A lift arm turns in two 6204 bearings, one in each ear of a fork. One ear needs a closed cover that keeps dirt out and holds the bearing's outer ring in place.

Measure from the ear's outer face, on the shaft's axis. The ear is rounded to 60 mm across. Its bore is 47.02 mm, and the bearing's face lies 1 mm inside. The shaft ends level with the bearing and turns with its inner ring, which is 29 mm across. The ear has three M3 threads on a 53 mm circle, one of them at the top. A housing wall stands 17 mm outside the face.

Side load is small: the 21 kg arm on a 5° side slope pushes with 18 N. Indoor air; 50 a year.

The cover must touch the bearing's outer ring and nothing that turns. It is a disc turned from 6061 bar, 60 mm across like the ear and 2.5 mm thick.

On its inner side stands a 1 mm spigot, 46.9 mm in diameter. It centres the cap in the 47.02 mm bore and just reaches the outer ring. Inside the spigot the cap is hollowed to 41 mm across and 0.5 mm into the disc. Shaft and inner ring therefore turn 1.5 mm clear of it, and 2 mm of metal remains.

Three 3.4 mm holes on the 53 mm circle take M3 screws, which are ample for 18 N. The heads still lie within the disc's edge. Spigot and hollow are turned in one chucking, before parting off and painting.

The model, in FreeCAD:

```python
"""Shoulder cap."""

import math
import FreeCAD as App
import Part
from FreeCAD import Vector

CLEAR = {2: 2.4, 3: 3.4, 4: 4.5, 5: 5.5, 6: 6.6, 8: 9}
BEARINGS = {688: (8, 16, 5), 6900: (10, 22, 6), 6002: (15, 32, 9), 7002: (15, 32, 9), 3202: (15, 35, 15.9), 6204: (20, 47, 14), 6005: (25, 47, 12), 6805: (25, 37, 7)}
LINK_R = 30
CAP_T = 2.5
CAP_PCD = 53


def ring(pcd, count, start=0):
    angles = [math.radians(start + 360 * k / count) for k in range(count)]
    return [(pcd / 2 * math.cos(a), pcd / 2 * math.sin(a)) for a in angles]


outer = BEARINGS[6204][1]
edge = 0.3
spigot_r = (outer - 0.1) / 2
recess_r = (outer - 6) / 2

# The half section of a turned piece; its proud corners are chamfered.
section = [
    (0, 0.5),
    (recess_r, 0.5),
    (recess_r, -1 + edge),
    (recess_r + edge, -1),
    (spigot_r - edge, -1),
    (spigot_r, -1 + edge),
    (spigot_r, 0),
    (LINK_R - edge, 0),
    (LINK_R, edge),
    (LINK_R, CAP_T - edge),
    (LINK_R - edge, CAP_T),
    (0, CAP_T),
]
points = [Vector(r, 0, z) for r, z in section]
profile = Part.Face(Part.makePolygon(points + points[:1]))
part = profile.revolve(Vector(0, 0, 0), Vector(0, 0, 1), 360)

holes = [Part.makeCylinder(CLEAR[3] / 2, CAP_T, Vector(x, y, 0)) for x, y in ring(CAP_PCD, 3, 90)]
part = part.cut(holes)

result = part
Part.show(result)
```
